- Anchors two bracing ropes at the outer edge of an airship's tail fin.
- The fin is a soft foam frame, 12 mm thick under thin film, with a straight outer edge. The foam rim behind that edge is 20 mm deep, and behind each clip a foam rib at least 20 mm wide runs on inward from it.
- Two 2 mm ropes meet here. They leave on opposite faces of the fin and run back inward to the hull, at about 20° to 40° from the fin's plane. Each fin has two clips: from the rear one the ropes run nearly square to the edge, from the front one they slant about 47° forward.
- A gust from the side puts about 25 N in one rope.
- The foam must not be crushed or cut.
- Weight at the tail is costly.
- Sun, wind and dry weather.
- Quantity: 480 a year.

Both ropes pull inward, toward the hull, so the clip is a saddle over the fin's edge: the load presses it on. At the front clip each rope also pulls along the edge, with 15 of its 25 N, and the glue has to hold that: 30 N over the 1200 mm² of both cheeks is 0.025 MPa, which is little. Its 30 mm length spreads the pull. Even 50 N over 30 × 12 mm is 0.14 MPa on the foam.

The slot is 12.2 mm wide, to slide over foam and film. Cheeks 1.5 mm thick reach 24 mm down each face and stop the clip from rocking when one rope pulls harder. Each cheek has an 11 mm hole, and its inner corners are rounded to 4 mm.

The eye stands in the fin's plane, 4 mm thick with a 7 mm hole, which takes both ropes. It has 4 mm of material round the hole and a widened foot on the saddle's 2 mm bridge.

The saddle stands 5.5 mm proud of the eye's faces, so a taut rope bends over its outer edge on the way to the hull, and a square edge would chafe it. The saddle's two long outer edges are therefore rounded to 1.5 mm, and the rims of the eye's hole to 1 mm. The slot's corners lie far enough in that the rounding doesn't thin the cheeks.

PA12 is light and tough, and powder printing makes slot and eye in one piece.

The part in build123d (millimetres):

```python
"""Rope clip. A saddle for the fin's tip, with an eye for the bracing ropes."""

from build123d import *

FOAM_T = 12
SKIN_T = 0.036
CLIP_W = 30
CLIP_DEEP = 24
CLIP_WALL = 1.5
CLIP_EYE = 7
CLIP_HOLE = 11
SADDLE_ROUND, EYE_ROUND = 1.5, 1  # where the ropes bend over the clip
FIN_FACE = FOAM_T / 2 + SKIN_T

with BuildPart() as clip:
    with Locations((0, (2 - CLIP_DEEP) / 2)):
        Box(CLIP_W, CLIP_DEEP + 2, 2 * (FIN_FACE + CLIP_WALL))
    fillet(clip.edges().filter_by(Axis.Z).group_by(Axis.Y)[0], 4)
    fillet(clip.edges().filter_by(Axis.X).group_by(Axis.Y)[-1], SADDLE_ROUND)
    with Locations((0, -CLIP_DEEP)):
        Box(2 * CLIP_W, 2 * CLIP_DEEP, 2 * FIN_FACE + 0.1, mode=Mode.SUBTRACT)
    with Locations((0, -CLIP_DEEP / 2)):
        Hole(CLIP_HOLE / 2)
    with BuildSketch():
        with Locations((0, CLIP_EYE + 1)):
            Circle(CLIP_EYE + 0.5)
            Circle(CLIP_EYE / 2, mode=Mode.SUBTRACT)
        Polygon((-11, 1), (11, 1), (6, 4.2), (-6, 4.2), align=None)
    extrude(amount=2, both=True)
    fillet([e for e in clip.edges().filter_by(GeomType.CIRCLE) if abs(e.radius - CLIP_EYE / 2) < 0.01], EYE_ROUND)

result = clip.part
```
